Connect the shoulder's pitch drive to its roll drive, whose axis is square to it. Datum: the point where the axes cross; x outward, y back, z up (left arm).

Pitch output: face at x -52, looking outward. 10 mm pilot, six M4 threads and one 3 mm dowel on a 28 mm circle, the dowel toward +y. A fixed ring round it, bore 52, stands 1.5 mm proud of that face.

Roll drive: 70 across, front at y -24, output forward. Six M3 threads on 60, first at 30 degrees from x. Its 46 mm nut turns in front. Its plug, 19 mm wide and level with the datum, reaches inward to x -43.7 from y 18 backward; it is fitted before the drive goes in. The upper arm's cover moves from y -30.6 forward.

A cable disc is fixed by two M3 screws at x -42.5, y -20.5, on level faces at z ±19.5.

Peak torque is 31.5 N m. A landing adds 320 N downward at the datum. 200 a year, half of them for right arms.

The two mounting faces stand at right angles and close together, so I mill an L from solid 7075.

The hub starts as a disc 39 across. It passes through the fixed ring for 3 mm before the part widens into a 5 mm plate, which leaves 1.5 mm to that ring. Together they give the M4 screws 8 mm, and end 0.3 mm short of the roll drive's plug, so the plate can't grow thicker there.

The other leg is a ring 6 mm thick, from y -30 to -24. It holds the roll drive by its front with countersunk screws, so nothing stands out toward the moving cover. Its 49 mm bore clears the turning nut.

A block 13 mm wide stiffens the corner and holds the disc's threads. A landing twists the plate by 320 N x 46.5 mm = 14.9 N m, and the roll drive can add its 31.5. As a strip of 39 x 5 it sees 3 x 46,400 / (39 x 25) = 143 MPa in shear, about half of what 7075 yields at.

The part is symmetric top to bottom. Turned over, it fits the right arm.

CAD program (CadQuery, mm):

```python
"""Shoulder bracket. From the pitch drive's output to the roll drive's front."""

import math
import cadquery as cq

SHOULDER_X = 245  # middle to each arm's axis
PITCH = {3: 0.5}  # ISO 261 coarse
CLEARANCE = {3: 3.4, 4: 4.5}  # ISO 273 medium
SUNK_HEAD = 2.24  # ISO 10642 head, in diameters
LEAD = 0.4  # lead-in chamfer
SMALL = dict(
    od=70, front=52, face=53,
    mount=3, front_circle=(60, 6, 30), bolt=4, bolt_circle=28, pilot=10, dowel_hole=3.1)
BOLT_ANGLE = 30
SHOULDER_PLATE_X = 140
HUB_X, HUB_R, HUB_T = SHOULDER_PLATE_X + SMALL["face"] - SHOULDER_X, 19.5, 8
ARM_ROLL_REAR, SMALL_RING_T, SMALL_RING_BORE = 28, 6, 49
DISC_SCREW = (-42.5, -20.5)
ARM_RING = ARM_ROLL_REAR - SMALL["front"] - SMALL_RING_T


def polar(r, angle):
    return r * math.cos(math.radians(angle)), r * math.sin(math.radians(angle))


neck, inner = HUB_X + 3, HUB_X + HUB_T

# Hub and plate
hub = cq.Workplane("YZ", origin=(HUB_X, 0, 0)).circle(HUB_R).extrude(neck - HUB_X)
plate = (
    cq.Workplane("YZ", origin=(neck, 0, 0))
    .moveTo(0, -HUB_R)
    .threePointArc((HUB_R, 0), (0, HUB_R))
    .lineTo(ARM_RING + 5, HUB_R)
    .tangentArcPoint((ARM_RING, HUB_R - 5), relative=False)
    .lineTo(ARM_RING, -HUB_R + 5)
    .tangentArcPoint((ARM_RING + 5, -HUB_R), relative=False)
    .close()
    .extrude(inner - neck)
)

# Block in the corner between plate and ring
block = cq.Workplane("XY").box(
    -SMALL["od"] / 2 - 1 - inner, -17 - ARM_RING, 2 * HUB_R, centered=False
).translate((inner, ARM_RING, -HUB_R))

# Ring, joined to the plate by tangents and hollows of radius 10
ring_r, hollow_r = SMALL["od"] / 2, 10
hollow_z = HUB_R + hollow_r
tangent = math.degrees(
    math.atan2(hollow_z, inner) - math.acos((ring_r + hollow_r) / math.hypot(inner, hollow_z))
)


def on_hollow(angle):
    u, v = polar(hollow_r, angle)
    return inner - u, hollow_z - v


ring = (
    cq.Workplane("XZ", origin=(0, ARM_RING, 0))
    .moveTo(ring_r, 0)
    .threePointArc(polar(ring_r, tangent / 2), polar(ring_r, tangent))
    .lineTo(*on_hollow(tangent))
    .threePointArc(on_hollow((tangent + 90) / 2), (inner, HUB_R))
    .lineTo(inner - 2, HUB_R)
    .lineTo(inner - 2, 0)
    .mirrorX()
    .extrude(-SMALL_RING_T)
)

bracket = hub.union(plate).union(block).union(ring)

# Ring's bore and the countersunk screws into the roll drive's front
ring_face = cq.Workplane("XZ", origin=(0, ARM_RING, 0))
circle, count, start = SMALL["front_circle"]
bracket = (
    bracket.copyWorkplane(ring_face)
    .pushPoints([(0, 0)])
    .hole(SMALL_RING_BORE, SMALL_RING_T)
    .copyWorkplane(ring_face)
    .polarArray(circle / 2, start, 360, count)
    .cskHole(CLEARANCE[SMALL["mount"]], SUNK_HEAD * SMALL["mount"], 90, SMALL_RING_T)
)

# The output's pattern: pilot, dowel and six screws
plate_face = cq.Workplane("YZ", origin=(inner, 0, 0))
bracket = (
    bracket.copyWorkplane(cq.Workplane("ZY", origin=(HUB_X, 0, 0)))
    .pushPoints([(0, 0)])
    .cskHole(SMALL["pilot"], SMALL["pilot"] + 2 * LEAD, 90, HUB_T)
    .copyWorkplane(plate_face)
    .pushPoints([(SMALL["bolt_circle"] / 2, 0)])
    .hole(SMALL["dowel_hole"], HUB_T)
    .copyWorkplane(plate_face)
    .polarArray(SMALL["bolt_circle"] / 2, BOLT_ANGLE, 360, 6)
    .hole(CLEARANCE[SMALL["bolt"]], HUB_T)
)

# A thread at its major diameter, with three pitches of tap drill under it, on each side
side = cq.Workplane("XY", origin=(0, 0, HUB_R))
thread = side.pushPoints([DISC_SCREW]).circle(3 / 2).extrude(-6.5)
tap_drill = (
    cq.Workplane("XY", origin=(0, 0, HUB_R))
    .pushPoints([DISC_SCREW])
    .circle((3 - PITCH[3]) / 2)
    .extrude(-(6.5 + 3 * PITCH[3]))
)
tapped = thread.union(tap_drill)
bracket = bracket.cut(tapped).cut(tapped.mirror("XY"))

result = bracket
```
